We need the clockwise propeller, seen from above, for a quadcopter: 100,000 a year. Each lifts 0.4 N in hover at 6,100 rpm and 0.6 N at 7,500 rpm, with up to 8 mN m on the shaft.

Take the top of the upper bearing as zero. The bearing's inner ring is 4 mm across, and only that ring may be touched. The shield round it lies 0.2 mm lower, and the outer ring's face begins at 5 mm across. The 3 mm shaft ends at 11 mm; from 4.5 mm up it has a flat, 1.2 mm from the axis. An M1.6 x 6 screw with a 3.2 mm head goes into its end, where the thread is 4 mm deep. The hub leaves the body through a 5.4 mm hole that ends at 1.3 mm.

The next rotor's axis is 128 mm away and has the same propeller mirrored. A motor cap 13.2 mm from the axis rises to 6.8 mm. Nothing may stand higher than 20 mm. Expect it to hit furniture.

The radius is 60.5 mm, which leaves 128 − 121 = 7 mm between neighbouring discs. A large disc needs the least power for the lift. PP bends when it hits something, and injection moulding gives the twisted blades in one shot.

The two blades are about 18 mm wide near radius 20 and 9 mm at the tip. Along the chord, their slope falls from about 0.46 near radius 20 to 0.18 at the tip, roughly 65 mm of pitch. The section is a cambered aerofoil, 0.9 mm thick in the outer half and thinner at both edges.

The hub ends in a 4.4 mm nose on the bearing, which keeps it off the outer ring and clear of the body's hole. Its 3.04 mm bore has a flat that takes the torque, so the screw only has to hold the propeller down. The head sits in a recess at 14 mm, 3 mm above the shaft's end, which leaves 3 mm of the M1.6 screw in the thread. The blades' crest is highest at the hub, at 20 mm.

CAD program (build123d, mm):

```python
"""Propeller A. The brief's zero, the top of the upper bearing, lies at z = 90 here (TOWER_TOP)."""

import math
from functools import cache
from build123d import *

SHAFT_D = 3
TOWER_TOP = 90
GEAR_Z = 69
SHAFT_LONG = 32
FLAT_LONG = 6.5
FLAT_DEEP = 0.3
TAP_D = 1.6
NOSE_D = 4.5  # the hub bears on the inner ring alone
COLLAR = ((13.6, 88.5), (10.7, 91.3))  # the body's collar round the hub's hole: diameter and top of each step
PROP_R = 60.5
PROP_TOP = 110
PROP_SEAT = 104
PROP_RECESS = 4.8
BLADE_PLAN = [(3.8, 4.8, 2), (19.6, 13.6, 5), (PROP_R, 4.5, 3), (PROP_R, -4.8, 4), (30, -5.6, 100)]  # corners and their radii
BLADE_DROOP, HUB_FLAT = 0.01, 0.12  # the blades' crest is faced off by so much at the hub
BLADE_STEP = 10  # slope, camber and thickness at these steps from the hub: about 65 of pitch
BLADE_SLOPE = (0, 0.25, 0.3, 0.27, 0.235, 0.21, 0.185, 0.17)
BLADE_CAMBER = (0.028, 0.025, 0.019, 0.016, 0.015, 0.015, 0.015, 0.015)
BLADE_THICK = (1.5, 1.2, 1, 0.92, 0.9, 0.9, 0.9, 0.9)
AEROFOIL, AEROFOIL_PAST = ((0, 0.3), (0.12, 0.88), (0.3, 1), (0.55, 0.95), (0.78, 0.85), (0.9, 0.8), (1, 0.4)), 0.4


def tan(degrees):
    return math.tan(math.radians(degrees))


def blend(table, t):
    """The value t steps along a smooth curve through the table that never overshoots it."""
    rates = [b - a for a, b in zip(table, table[1:])]
    slopes = [rates[0], *(2 * p * q / (p + q) if p * q > 0 else 0 for p, q in zip(rates, rates[1:])), rates[-1]]
    k = min(int(t), len(rates) - 1)
    t -= k
    return table[k] + t * t * (3 - 2 * t) * rates[k] + t * (1 - t) ** 2 * slopes[k] + t * t * (t - 1) * slopes[k + 1]


def peg(d, root, end, at=(0, 0), draft=0.0):
    """A round boss or hole along z, d across at its end and wider toward its root."""
    long = abs(end - root)
    plane = Plane((*at, root), x_dir=(0, 1, 0), z_dir=(0, 0, end - root))
    return Solid.make_cone(d / 2 + long * tan(draft), d / 2, long, plane) if draft else Solid.make_cylinder(d / 2, long, plane)


def pad(size, root, end, at=(0, 0), draft=0.0, corner=0.0, edge=0.0):
    """A block or pocket along z, of that size at its end and wider toward its root, with round corners and a round edge at its end."""
    long = abs(end - root)
    more = long * tan(draft)
    plane = Plane((*at, root), x_dir=(1, 0, 0), z_dir=(0, 0, end - root))
    with BuildPart() as block:
        with BuildSketch(plane):
            if corner:
                RectangleRounded(size[0] + 2 * more, size[1] + 2 * more, corner + more)
            else:
                Rectangle(size[0] + 2 * more, size[1] + 2 * more)
        extrude(amount=long, taper=draft)
        if edge:
            fillet(block.faces().sort_by(Axis(plane.origin, plane.z_dir))[-1].edges(), edge)
    return block.part.solid()


def turned(profile):
    """The solid of a profile of radii and heights, turned about z."""
    with BuildPart() as body:
        with BuildSketch(Plane.XZ):
            Polygon(*profile, align=None)
        revolve(axis=Axis.Z)
    return body.part.solid()


def blade_middle(x, y):
    """The height of the twisted, cambered middle surface of a clockwise propeller."""
    slope, camber, thick = (blend(table, abs(x) / BLADE_STEP) for table in (BLADE_SLOPE, BLADE_CAMBER, BLADE_THICK))
    crest = min(slope / (2 * camber), 5)
    return PROP_TOP + HUB_FLAT - BLADE_DROOP * abs(x) - thick / 2 - slope * crest + camber * crest**2 - math.copysign(slope, x) * y - camber * y**2


def blade_edge(corners, r):
    """Where an edge of the blade's plan lies at that radius."""
    (x0, y0), (x1, y1) = next((pair for pair in zip(corners, corners[1:]) if r <= pair[1][0]), corners[-2:])
    return y0 + (y1 - y0) * (max(r, x0) - x0) / (x1 - x0)


def blades():
    """Both blades from tip to tip, a little wider than their plan: aerofoils that blend into an even section at the hub."""
    plan = [corner[:2] for corner in BLADE_PLAN]
    trailing, leading = plan[:3], [(plan[0][0], -plan[0][1]), plan[4], plan[3]]
    sections = []
    for x in ((PROP_R + 2.5) * (k / 12.5 - 1) for k in range(26)):
        r, side = abs(x), 1 if x > 0 else -1
        nose, tail = blade_edge(leading, r) - AEROFOIL_PAST, blade_edge(trailing, r) + AEROFOIL_PAST
        thick, shaped = blend(BLADE_THICK, r / BLADE_STEP), min(r / BLADE_STEP, 1) ** 2
        chord = [(side * (nose + (tail - nose) * along), thick * (1 - shaped * (1 - share))) for along, share in AEROFOIL]
        upright = lambda y: math.hypot(1, blade_middle(x, y + 0.5) - blade_middle(x, y - 0.5))
        back, face = ([Vector(x, y, blade_middle(x, y) + s * t / 2 * upright(y)) for y, t in chord][::side] for s in (1, -1))
        curves = [Edge.make_spline(points) for points in (back, face[::-1])]
        sections.append(Wire([curves[0], Edge.make_line(back[-1], face[-1]), curves[1], Edge.make_line(face[0], back[0])]))
    return Solid.make_loft(sections)


def screw_recess(more=0.0):
    return peg(PROP_RECESS - 0.1 + more, PROP_TOP + 1, PROP_SEAT - more / 2, draft=1)


@cache
def make_propeller_a():
    """Turns clockwise, seen from above."""
    corners = [(s * x, s * y, r) for s in (1, -1) for x, y, r in BLADE_PLAN]
    shaft_top, shoulder = GEAR_Z + SHAFT_LONG, COLLAR[1][1] + 0.7
    with BuildPart() as bore:
        add([peg(SHAFT_D + 0.04, shaft_top - FLAT_LONG, shaft_top), peg(SHAFT_D + 0.04, TOWER_TOP, shaft_top - FLAT_LONG, draft=0.6)])
        add(pad((1, SHAFT_D), shaft_top - FLAT_LONG + 0.5, shaft_top, (SHAFT_D / 2 - FLAT_DEEP + 0.52, 0)), mode=Mode.SUBTRACT)
    with BuildPart() as propeller:
        with BuildSketch(Plane.XY.offset(TOWER_TOP)) as plan:
            Polygon(*((x, y) for x, y, _ in corners[::-1]), align=None)
            for x, y, r in corners:
                fillet(plan.vertices().sort_by_distance((x, y))[0], r)
        extrude(amount=PROP_TOP - TOWER_TOP)
        add(blades(), mode=Mode.INTERSECT)
        add(turned([(0, TOWER_TOP), (NOSE_D / 2 - 0.05, TOWER_TOP), (NOSE_D / 2 + 0.05, shoulder), (2.6, shoulder), (3.5, PROP_TOP - 1), (0, PROP_TOP - 1)]))
        add([bore.part, screw_recess(), peg(TAP_D + 0.2, shaft_top, PROP_SEAT), peg(SHAFT_D + 0.1, TOWER_TOP, TOWER_TOP + 0.4, draft=20)], mode=Mode.SUBTRACT)
    return propeller.part


result = make_propeller_a()
```
